Design the housing at a robot's elbow, the root of its forearm. Origin on the elbow axis (y); x forward, z up.

- Reducer, seat y −88, facing −y: spigot 182 mm, twelve M10 on 202.
- Its motor, seat y 95, facing +y: pilot 110, four M8 on 145.
- Drive shafts along x at z 50, in 52 mm bearings starting at x −176 and 676.
- Plate with three motors, x −238: six M6, two 6 mm pins.
- Forearm extension, x 690, centred at z 24: six M10 on 136, two 8 mm pins.
- 6.4 kg wire feeder on a plate, z 136: M8 at x 304 ±12, y ±26.
- Stop block, y −97: M12 at (x, z) 183, 224 and 265, 40, and 183, 80; takes 14 kN.
- Small fittings: cable clamps, M8 at x −200 and 232, z 112; earth screw, M6 at x 170, z 112; hose post, M10 at x 0, y −72, z 124; bracket of the elbow's zeroing gauge, two M5 from below at z −121; cover under the belts, four M4; two spare M8 at y 192.

The elbow gives 3,060 N m at peak. The shoulder, 1.3 m away, has little torque to spare. Belts behind the rear bearing need access from below. 400 a year.

Mass is what the shoulder can't spare, so this is A356, about 2.7 times lighter than iron for the same shape. It is a cored sand casting: one hollow body carries seats that face several ways, and 400 a year pays for a pattern and cores.

The forearm is a closed tube with 9 mm walls, nearly round and about 164 mm across at the front. Even the elbow's full 3,060 N m there gives 3,060,000/161,000 = 19 MPa. Metal is added where screws need it: a ring round the reducer's seat, a wall behind the motor, a boss under the feeder and a thick pad behind the stop block. The block lies on the pad's milled face with no edge to lean on, so its four screws alone take the 14 kN. The push passes up to 64 mm beside their middle, which puts about 10 kN across the worst placed. In an M12 of class 8.8, tightened to 40 kN, that makes √(476² + 3 × 119²) = 519 MPa, and it yields at 640.

A bulkhead at x −176 carries the rear bearing and leaves a belt room behind it, with a 48 by 80 mm window below. Seats and both ends are milled and bored after casting.

The part in CadQuery (millimetres):

```python
"""Arm housing."""

import math
import cadquery as cq

PITCH = {4: 0.7, 5: 0.8, 6: 1, 8: 1.25, 10: 1.5, 12: 1.75}
WAYS = {"+x": (1, 0, 0), "-x": (-1, 0, 0), "+y": (0, 1, 0), "-y": (0, -1, 0), "+z": (0, 0, 1), "-z": (0, 0, -1)}


def face(way, x=0, y=0, z=0):
    """The plane through a point that looks that way."""
    return cq.Plane((x, y, z), (0, 1, 0) if "x" in way else (1, 0, 0), WAYS[way])


def polar(r, angle):
    return r * math.cos(math.radians(angle)), r * math.sin(math.radians(angle))


def ring(d, count, start=None):
    """Places on a pitch circle; they straddle the x axis unless start is given."""
    return [polar(d / 2, (180 / count if start is None else start) + 360 * k / count) for k in range(count)]


def corners(u, v):
    return [(u, v), (-u, v), (-u, -v), (u, -v)]


class Bolts:
    """A screwed joint. The face is the mouth of the threads and looks toward the heads, which bear grip above it."""

    def __init__(self, face, spots, size, grip, length):
        self.face, self.spots, self.size = face, spots, size
        self.pitch = PITCH[size]
        self.thread = math.ceil(length - grip + 1.6 * self.pitch)
        self.drilled = math.ceil(self.thread + 2 * self.pitch)


class Bore:
    """Stepped holes below a face: (diameter, depth from the face) for each step, each with a lead-in."""

    def __init__(self, face, steps, lead=0.5, spots=((0, 0),)):
        self.face, self.steps, self.lead, self.spots = face, steps, lead, spots


class Motor:
    """A servomotor's flange."""

    def __init__(self, square, flange, pilot, circle, screw):
        self.square, self.flange, self.pilot, self.circle, self.screw = square, flange, pilot, circle, screw


class Reducer:
    """A reducer's case."""

    def __init__(self, flange_d, flange_t, spigot_d, case_screws):
        self.flange_d, self.flange_t, self.spigot_d = flange_d, flange_t, spigot_d
        self.case_screws = case_screws  # pitch circle, count, size, length


ELBOW_OFFSET = 50
STOCK, SMALL_STOCK, DRAFT = 4, 2, 1.5  # machining stock on large and small faces; draft in degrees
FEELER_GAP = 2
MID_MOTOR = Motor(126, 12, 110, 145, 8)
A3_GEAR = Reducer(222, 20, 182, (202, 12, 10, 40))
UPRIGHT = cq.Plane((0, 0, 0), (0, 0, 1), (0, 1, 0))  # rows along z, across x, pulled along y
LENGTHWISE = cq.Plane.named("XZ")
EARTH_SPOT_D = 44
BRACKET = (70, 30, 16)
BRACKET_FOOT = 6
COVER_T = 4
A3_SEAT = face("-y", y=-88)
ARM_REAR = -238
ARM_FRONT = 690
ARM_WALL = 9
ELBOW_RIM, A3_MOTOR_Y, CUP_D, SEAM_Z, BULKHEAD = -121, 95, 190, 24, (-176, -156)
ARM_ROWS = [(ARM_REAR - STOCK, -94, 104, -108, 108, 4.5, 0), (-150, -98, 106, -106, 106, 4, 0), (0, -100, 106, -100, 100, 3, 0), (150, -96, 104, -92, 92, 2.6, 0),
            (320, -84, 103, -88, 88, 2.4, 0), (500, -71, 104, -84, 84, 2.2, 0), (ARM_FRONT + STOCK, -58, 106, -82, 82, 2, 0)]
ELBOW_PEARS = [(ELBOW_RIM - STOCK, 123, 14, -2, 118), (-60, 129, 140, -18, 84), (0, 134, 250, -26, 78), (70, 132, 165, -24, 84), (140, 128, 84, -18, 90), (215, 118, 26, -4, 98)]
FEEDER_BOSS_ROWS = [(60, 268, 420, -62, 62, 4, 0), (110, 272, 404, -52, 52, 4, 0), (140, 274, 400, -50, 50, 4, 0)]
KEEL_ROWS = [(50, -124, -110, -10, 10, 2.5, 0), (130, -154, -100, -14, 14, 2.5, 0), (215, -146, -90, -14, 14, 2.5, 0), (265, -126, -80, -13, 13, 2.5, 0), (320, -81, -68, -8, 8, 2.5, 0)]
FEEDER_Z = 136


def on_shafts(way, x):
    """A plane across the wrist's drive shafts."""
    return face(way, x, 0, ELBOW_OFFSET)


A3_MOTOR_SEAT = face("+y", y=A3_MOTOR_Y)
A3_BORE = Bore(face("-y", y=ELBOW_RIM), [(A3_GEAR.flange_d + 2, 33), (A3_GEAR.spigot_d, 66)], 1)
A3_MOTOR_BORE = Bore(A3_MOTOR_SEAT, [(MID_MOTOR.pilot, 5), (50, 29)], 1)
CASE_CIRCLE, CASE_COUNT, CASE_SIZE, CASE_LENGTH = A3_GEAR.case_screws
A3_CASE_BOLTS = Bolts(A3_SEAT, ring(CASE_CIRCLE, CASE_COUNT), CASE_SIZE, A3_GEAR.flange_t, CASE_LENGTH)
A3_MOTOR_BOLTS = Bolts(A3_MOTOR_SEAT, ring(MID_MOTOR.circle, 4), MID_MOTOR.screw, MID_MOTOR.flange, 25)
REAR_BEARING_BORE = Bore(on_shafts("-x", BULKHEAD[0]), [(52, 8), (48, 24)])
ARM_FRONT_BORE = Bore(on_shafts("+x", ARM_FRONT), [(52, 14), (48, 42)])
BORE_RING, BORE_RING_FACE = (48.6, 53.2, 1.5), on_shafts("+x", ARM_FRONT - 7)  # snap ring that holds the drive shafts' front bearing
EXTENSION_BOLTS = Bolts(face("+x", ARM_FRONT, 0, SEAM_Z), ring(136, 6), 10, 18, 35)
EXTENSION_PINS = Bore(face("+x", ARM_FRONT, 0, SEAM_Z), [(8, 11)], 0.5, ring(136, 2, 0))
FEEDER_PLATE_T = 6
FEEDER_PLATE_BOLTS = Bolts(face("+z", 304, 0, FEEDER_Z), corners(12, 26), 8, FEEDER_PLATE_T, 20)
HOSE_POST_STUD = Bolts(face("+z", 0, -72, 124), [(0, 0)], 10, 14, 30)
STOP_BLOCK_Y = -97
STOP_PAD = (165, 283, 22, 98, 8)
STOP_BLOCK_BOLTS = Bolts(face("-y", y=STOP_BLOCK_Y), [(183, 40), (224, 40), (265, 40), (183, 80)], 12, 13.5, 35)
HOLDER_Z = 112
ARM_HOLDERS = Bolts(face("+z", 0, 0, HOLDER_Z), [(232, 0), (-200, 0)], 8, 0, 10)
ARM_EARTH = Bolts(face("+z", 170, 0, HOLDER_Z), [(0, 0)], 6, 1.6, 8)
A3_BRACKET = cq.Plane((0, ELBOW_RIM - FEELER_GAP, -121), (0, 1, 0), (0, 0, -1))
BRACKET_BOLTS = Bolts(A3_BRACKET, [(52, 0), (63, 0)], 5, BRACKET_FOOT, 12)
BRACKET_PAD = (32, 12)  # inside the arm, behind the bracket's groove and screws: width, thickness
ELBOW_THREADS = Bolts(face("+y", y=192), [(118, 56), (89, 79)], 8, 0, 8)
ARM_SPOTS = [(ARM_HOLDERS, 28), (HOSE_POST_STUD, 28), (ARM_EARTH, EARTH_SPOT_D), (ELBOW_THREADS, 14)]
PLATE_T = 12
PLATE_Z = 5
HATCH_FACE = face("-z", -205, 0, -90)
HATCH_SEAT = (62, 112, 11)
HATCH_WINDOW = (48, 80, 11)
HATCH_WALL = 15
HATCH_BOLTS = Bolts(HATCH_FACE, corners(9, 48), 4, COVER_T, 12)
PLATE_BOLTS = Bolts(face("-x", ARM_REAR, 0, PLATE_Z), [(99, -25), (-99, -25), (55, -88), (-55, -88), (45, 89), (-45, 89)], 6, PLATE_T, 25)
PLATE_PINS = Bore(PLATE_BOLTS.face, [(6, 11)], 0.3, [(99, -40), (-99, -40)])


def section(x, y0, y1, z0, z1, n, mid, slope):
    """The outline across X at x. n: 2 an ellipse, 6 nearly square. Both halves lean in from mid by slope, the draft."""
    y, half, edges = (y0 + y1) / 2, (y1 - y0) / 2, []
    for high in (z1 - mid, z0 - mid):
        lean = min(slope * abs(high), 0.6 * half)
        turns = [k * math.pi / 400 for k in range(401)]
        rise = [abs(math.sin(t)) ** (2 / n) if 0 < k < 400 else 0 for k, t in enumerate(turns)]
        fine = [cq.Vector(x, y + (half - lean * r) * math.copysign(abs(math.cos(t)) ** (2 / n), math.cos(t)), mid + high * r) for t, r in zip(turns, rise)]
        run = [0]
        for a, b in zip(fine, fine[1:]):
            run.append(run[-1] + (b - a).Length)
        points = [fine[0]]
        for k in range(1, 12):
            s = run[-1] * k / 12
            i = max(j for j, length in enumerate(run) if length <= s)
            points.append(fine[i] + (fine[i + 1] - fine[i]) * ((s - run[i]) / (run[i + 1] - run[i])))
        points.append(fine[-1])
        ways = [cq.Vector(0, -lean, way * high).normalized() * (run[-1] / 12) for way in (1, -1)]
        edges.append(cq.Edge.makeSpline(points, tangents=ways, parameters=list(range(13)), scale=False))
    return cq.Wire.assembleEdges(edges)


def even(rows):
    """Rows at even steps, on curves that pass through the given ones and never overshoot them."""
    steps = [math.hypot(b[0] - a[0], max(abs(v - u) for u, v in zip(a[1:5], b[1:5]))) for a, b in zip(rows, rows[1:])]
    rates = [[(v - u) / h for u, v in zip(a, b)] for a, b, h in zip(rows, rows[1:], steps)]
    slopes = [rates[0], *([2 * p * q / (p + q) if p * q > 0 else 0 for p, q in zip(a, b)] for a, b in zip(rates, rates[1:])), rates[-1]]
    out, count = [], min(max(round(sum(steps) / 25), 14), 60)
    for i in range(count):
        s, k = i * sum(steps) / (count - 1), 0
        while k < len(steps) - 1 and s > steps[k]:
            s, k = s - steps[k], k + 1
        t, h = s / steps[k], steps[k]
        out.append([(1 + 2 * t) * (1 - t) ** 2 * a + t * (1 - t) ** 2 * h * p + t * t * (3 - 2 * t) * b + t * t * (t - 1) * h * q
                    for a, b, p, q in zip(rows[k], rows[k + 1], slopes[k], slopes[k + 1])])
    return out


def body(rows, at, wall=0):
    """A smooth solid through rows; with wall, the room inside it."""
    rows = even([(r[0], r[1] + wall, r[2] - wall, r[3] + wall, r[4] - wall, *r[5:]) for r in rows])
    near = [(rows[max(k - 1, 0)], rows[min(k + 1, len(rows) - 1)]) for k in range(len(rows))]
    steep = [min(math.hypot(1, max(abs(b[1] - a[1]), abs(b[2] - a[2])) / (b[0] - a[0])), 4) for a, b in near]
    place = cq.Location(at)
    return cq.Solid.makeLoft([section(*r, math.tan(math.radians(DRAFT)) * s).moved(place) for r, s in zip(rows, steep)])


def pear(y, r, x2, z2, r2):
    """The outline at y round a circle on the Y axis and a second circle."""
    way, far = math.atan2(z2, x2), math.hypot(x2, z2)
    open_by = math.acos((r - r2) / far)
    first = [cq.Vector(r * math.cos(a), y, r * math.sin(a)) for a in (way + open_by, way + math.pi, way - open_by)]
    second = [cq.Vector(x2 + r2 * math.cos(a), y, z2 + r2 * math.sin(a)) for a in (way - open_by, way, way + open_by)]
    return cq.Wire.assembleEdges([cq.Edge.makeThreePointArc(*first), cq.Edge.makeLine(first[2], second[0]),
                                  cq.Edge.makeThreePointArc(*second), cq.Edge.makeLine(second[2], first[0])])


def pear_body(rows):
    """A joint's housing through pear-shaped outlines; it is widest at the parting, y = 0."""
    halves = [r for r in rows if r[0] <= 0], [r for r in rows if r[0] >= 0]
    back, front = (cq.Solid.makeLoft([pear(*r) for r in half]) for half in halves)
    return back.fuse(front)


def oblong(plane, w, h, r, at=(0, 0)):
    return cq.Workplane(plane).center(*at).rect(w - 2 * r, h - 2 * r).offset2D(r)


def spanning(plane, u0, u1, v0, v1, r):
    return oblong(plane, u1 - u0, v1 - v0, r, ((u0 + u1) / 2, (v0 + v1) / 2))


def drum(plane, d, start, end, spots=((0, 0),)):
    return cq.Workplane(plane).workplane(offset=start).pushPoints(list(spots)).circle(d / 2).extrude(end - start)


def boss(plane, d, start, end, spots=((0, 0),), draft=3):
    """A cast boss, d across at its end."""
    cone = cq.Solid.makeCone(d / 2 + (end - start) * math.tan(math.radians(draft)), d / 2, end - start)
    cone = cone.rotate(cq.Vector(0, 0, 0), cq.Vector(0, 0, 1), 37)
    return cq.Workplane(plane).workplane(offset=start).pushPoints(list(spots)).eachpoint(lambda loc: cone.moved(loc), True)


def leads(bore):
    """The lead-in of each step of a bore; a step under a narrow ledge or deep down has none."""
    return [bore.lead, *(bore.lead if above[0] - below[0] > 4 * bore.lead + 2 and above[1] < 50 else 0 for above, below in zip(bore.steps, bore.steps[1:]))]


def bored(part, *bores):
    for bore in bores:
        points, top = [(0, 0)], 0
        for (d, depth), lead in zip(bore.steps, leads(bore)):
            points += [(d / 2 + lead, -top), (d / 2, -top - lead), (d / 2, -depth)]
            top = depth
        points = [*dict.fromkeys(points), (0, -top)]
        for u, v in bore.spots:
            plane = cq.Plane(bore.face.toWorldCoords((u, v, 0)), bore.face.xDir, bore.face.yDir * -1)
            part = part.cut(cq.Workplane(plane).polyline(points).close().revolve(360, (0, 0, 0), (0, 1, 0)))
    return part


def tapped(part, *joints):
    for bolts in joints:
        part = part.cut(drum(bolts.face, bolts.size, -bolts.thread, 0, bolts.spots))
        part = part.cut(drum(bolts.face, bolts.size - bolts.pitch, -bolts.drilled, -bolts.thread, bolts.spots))
    return part


def spot_faced(part, bolts, d, above=12):
    """Threads under spot faces in a cast surface."""
    return tapped(part.cut(drum(bolts.face, d, 0, above, bolts.spots)), bolts)


def faced(part, plane, d, stock=2 * STOCK):
    return part.cut(drum(plane, d, 0, stock))


def bracket_slot(start, width, depth):
    """Along the groove that a gauge bracket lies in, from 10 behind the bracket's end."""
    length = BRACKET[0] + 10
    return cq.Workplane(A3_BRACKET).workplane(offset=start).center(length / 2 - 10, 0).slot2D(length + width, width).extrude(depth)


def arm_casting():
    x0, x1, z0, z1, corner = STOP_PAD
    pad = spanning(face("+y", y=STOP_BLOCK_Y - SMALL_STOCK), x0, x1, -z1, -z0, corner)
    motor_pad = oblong(face("+y", y=A3_MOTOR_Y - SMALL_STOCK), MID_MOTOR.square + 4, MID_MOTOR.square + 4, 26)
    return (
        cq.Workplane(obj=body(ARM_ROWS, LENGTHWISE))
        .union(pear_body(ELBOW_PEARS))
        .union(body(FEEDER_BOSS_ROWS, UPRIGHT))
        .union(body(KEEL_ROWS, LENGTHWISE))
        .union(boss(face("+z"), 24, 90, HOLDER_Z + SMALL_STOCK, [*ARM_HOLDERS.spots, (170, 0)], 10))
        .union(pad.extrude(SMALL_STOCK - STOP_BLOCK_Y - 12, taper=-DRAFT))
        .cut(boss(face("-y", y=A3_MOTOR_Y - SMALL_STOCK), CUP_D, -130, 0, draft=2))
        .union(motor_pad.extrude(SMALL_STOCK + STOCK, taper=5))
    )


def arm_room():
    inside = [(BULKHEAD[1], *ARM_ROWS[1][1:]), *ARM_ROWS[2:-1], (ARM_FRONT - 38, -60, 105, -82, 82, 2, 0)]
    rows = [(-66, 112, 102, -16, 70), (0, 121, 218, -24, 61), (74, 118, 146, -24, 72), (130, 116, 90, -18, 76), (170, 110, 56, -12, 82)]
    return (
        cq.Workplane(obj=body(inside, LENGTHWISE, ARM_WALL))
        .union(cq.Solid.makeLoft([pear(*row) for row in rows]))
        .cut(drum(A3_SEAT, 256, -30, 30))  # the ring that takes the reducer's screws
        .cut(drum(A3_MOTOR_SEAT, 250, -26, 90))  # the motor's wall
        .cut(spanning(STOP_BLOCK_BOLTS.face, *STOP_PAD).extrude(-33))  # behind the stop block's screws
        .cut(bracket_slot(STOCK, BRACKET_PAD[0], -BRACKET_PAD[1] - STOCK))
        .union(drum(A3_SEAT, A3_GEAR.spigot_d - 2 * STOCK, -32, 10))
        .union(drum(A3_SEAT, A3_GEAR.flange_d + 2 - 2 * STOCK, STOCK, A3_BORE.steps[0][1] + STOCK))
        .union(oblong(face("-x", BULKHEAD[0] - STOCK, 0, PLATE_Z), 186, 162, 40).extrude(BULKHEAD[0] - ARM_REAR))  # the belts' room
        .union(oblong(face("+z", 362, 0, 60), 60, 76, 16).extrude(64))  # under the feeder's boss
        .union(drum(on_shafts("+x", 0), 42, ARM_REAR, ARM_FRONT + STOCK))
    )


def stop_block_seat():
    x0, x1, z0, z1, corner = STOP_PAD
    return spanning(STOP_BLOCK_BOLTS.face, x0 - 4, x1 + 4, z0 - 4, z1 + 4, corner + 4)


arm = arm_casting().cut(arm_room())
arm = faced(arm, PLATE_BOLTS.face, 320)
arm = faced(arm, REAR_BEARING_BORE.face, 68)
arm = faced(arm, ARM_FRONT_BORE.face, 260)
arm = faced(arm, A3_BORE.face, 520)
arm = faced(arm, A3_MOTOR_SEAT, CUP_D)
arm = arm.cut(cq.Workplane(face("+z", 340, 0, FEEDER_Z)).rect(180, 140).extrude(2 * STOCK))
arm = bored(arm, A3_BORE, A3_MOTOR_BORE, REAR_BEARING_BORE, ARM_FRONT_BORE, EXTENSION_PINS, PLATE_PINS)
arm = tapped(arm, A3_CASE_BOLTS, A3_MOTOR_BOLTS, EXTENSION_BOLTS, PLATE_BOLTS, FEEDER_PLATE_BOLTS, STOP_BLOCK_BOLTS, HATCH_BOLTS)
for thread, d in ARM_SPOTS:
    arm = spot_faced(arm, thread, d, 24)
arm = arm.cut(stop_block_seat().extrude(20))
arm = arm.cut(oblong(HATCH_FACE, *HATCH_SEAT).extrude(12))
arm = arm.cut(oblong(HATCH_FACE, *HATCH_WINDOW).extrude(-HATCH_WALL))
arm = arm.cut(drum(BORE_RING_FACE, BORE_RING[1], 0, BORE_RING[2] + 0.1))
arm = arm.cut(bracket_slot(0, BRACKET[2], 20))
arm = tapped(arm, BRACKET_BOLTS)

result = arm
```
